A 20.6 g toy quadcopter lands on four feet, one under each motor, on tables and hard floors. Design the foot.

- It sits in the floor of a plastic cup. The floor is 0.9 mm thick with a 1.8 mm hole, and its flat underside is 5.2 mm across.
- Above the floor there is room 3.2 mm across and 1.3 mm high; motor leads pass over that.
- The aircraft's belly hangs 0.2 mm lower than the cup's underside and must stay at least 1 mm off the ground.
- One foot may take the whole aircraft on a crooked landing, 0.2 N at rest and more on impact. It should soften the landing and not slide.
- It goes in by hand from below and stays in.
- 400,000 are needed a year.

Softness, grip and a fit without glue all point to one rubbery piece, so the foot is moulded in TPE.

The pad is 4.6 mm across where it meets the cup, inside the 5.2 mm seat, and 1.7 mm tall. That holds the belly 1.5 mm off the ground. Its lower edge is rounded by 0.9 mm.

A 1.8 mm stem fills the hole and is as long as the floor is thick. Above it a 2.5 mm head holds the foot in. The head must squeeze by 28% to pass the hole, which TPE allows, and it tapers to a 1.4 mm tip that finds the hole. At 0.9 mm high it stays under the leads.

The head is an undercut if the mould opens along the axis. The mould therefore parts along the axis, and pad, stem and head lift out of both halves.

CAD program (build123d, mm):

```python
"""Foot, upright on the ground at z = 0; the cup's underside is at z = CUP_Z."""

from build123d import *

WALL = 0.9
CUP_Z = 1.7
FOOT_D, FOOT_STEM_D, FOOT_HEAD_D = 4.6, 1.8, 2.5  # pad, stem and head


def turned(points, arc=360):
    """A solid of revolution about z from a polygon of (radius, z); a part of a turn lies evenly about +x."""
    with BuildPart() as body:
        with BuildSketch(Plane.XZ.rotated((0, 0, -arc / 2 if arc < 360 else 0))):
            Polygon(*points, align=None)
        revolve(axis=Axis.Z, revolution_arc=arc)
    return body.part


floor = CUP_Z + WALL
with BuildPart() as foot:
    add(turned([(0, 0), (FOOT_D / 2 - 0.2, 0), (FOOT_D / 2, CUP_Z), (FOOT_STEM_D / 2, CUP_Z), (FOOT_STEM_D / 2, floor), (FOOT_HEAD_D / 2, floor),
                (FOOT_HEAD_D / 2, floor + 0.3), (FOOT_STEM_D / 2 - 0.2, floor + 0.9), (0, floor + 0.9)]))
    fillet(foot.edges().group_by(Axis.Z)[0], 0.9)

result = foot.part
```
